A drone's cruise motor is mounted on the pod's rear wall through an adapter, so that motor and adapter come off together from behind. Datum: the motor's axis, x across, z up, in mm.
- Wall: four M4 screws at x ±56, z ±20, round an opening 92 wide and 58 high, centred on the axis. The motor screws' heads lie in it.
- Motor: four M4 screws on a Ø44 circle, at 45° to the axes; its base is Ø60.
- Three motor leads, Ø4, pass forward at x −40, z −5, 0 and 5.
- Cooling slots in the wall start at x ±68 and at z 43 and must stay open.
- Thrust up to 80 N, torque up to 3 N m.
- Motor and propeller weigh 0.8 kg, centred 50 behind the wall; landing jolts them downward at 9 g.
- 60 a year.

Everything this adapter needs lies in one plane: two hole patterns and a way for the leads. It is therefore a laser-cut plate of 6061-T6, 3 mm thick.

The outline, 126 × 54 mm with 7 mm corners, puts its edge 7 mm from the centres of the wall screws and keeps clear of the cooling slots. All eight screw holes are 4.5 mm. A 22 × 24 mm window at x = −43 passes the leads between the motor's base and the outer screws; its twin on the other side keeps the plate symmetrical. A 24 mm hole lies in the centre.

The windows leave strips 15 mm wide, which are the weakest section. The landing jolt gives 0.8 × 88 m/s² × 0.05 m = 3.5 N m, or about 45 N fore or aft on each strip. Over 24 mm that is about 50 MPa. Full thrust gives about 20 MPa. Both are far below yield.

The part in CadQuery (millimetres):

```python
"""Pusher plate. Comes off the firewall from behind, with the cruise motor. Laid flat: y is up (the brief's z), and the motor bears on z = 0."""

import math
import cadquery as cq

PUSHER_PCD = 44
PUSHER_PLATE_T = 3
PUSHER_PLATE_SCREWS = (112, 40)
SIDES = (1, -1)


def sin(angle):
    return math.sin(math.radians(angle))


def cos(angle):
    return math.cos(math.radians(angle))


def ring(pcd, count=4, start=45):
    return [(pcd / 2 * cos(start + 360 * k / count), pcd / 2 * sin(start + 360 * k / count)) for k in range(count)]


def square(width, length):
    return [(x * width / 2, y * length / 2) for x in SIDES for y in SIDES]


plate = (
    cq.Workplane("XY")
    .box(*(pitch + 14 for pitch in PUSHER_PLATE_SCREWS), PUSHER_PLATE_T, centered=(True, True, False))
    .edges("|Z")
    .fillet(7)
    .faces(">Z")
    .workplane(origin=(0, 0, PUSHER_PLATE_T))
    .hole(2 * 12)
    .pushPoints(ring(PUSHER_PCD) + square(*PUSHER_PLATE_SCREWS))
    .hole(2 * 2.25)
)

windows = (
    cq.Workplane("XY")
    .pushPoints([(43, 0), (-43, 0)])
    .rect(22, 24)
    .extrude(PUSHER_PLATE_T)
    .edges("|Z")
    .fillet(8)
)

result = plate.cut(windows)
```
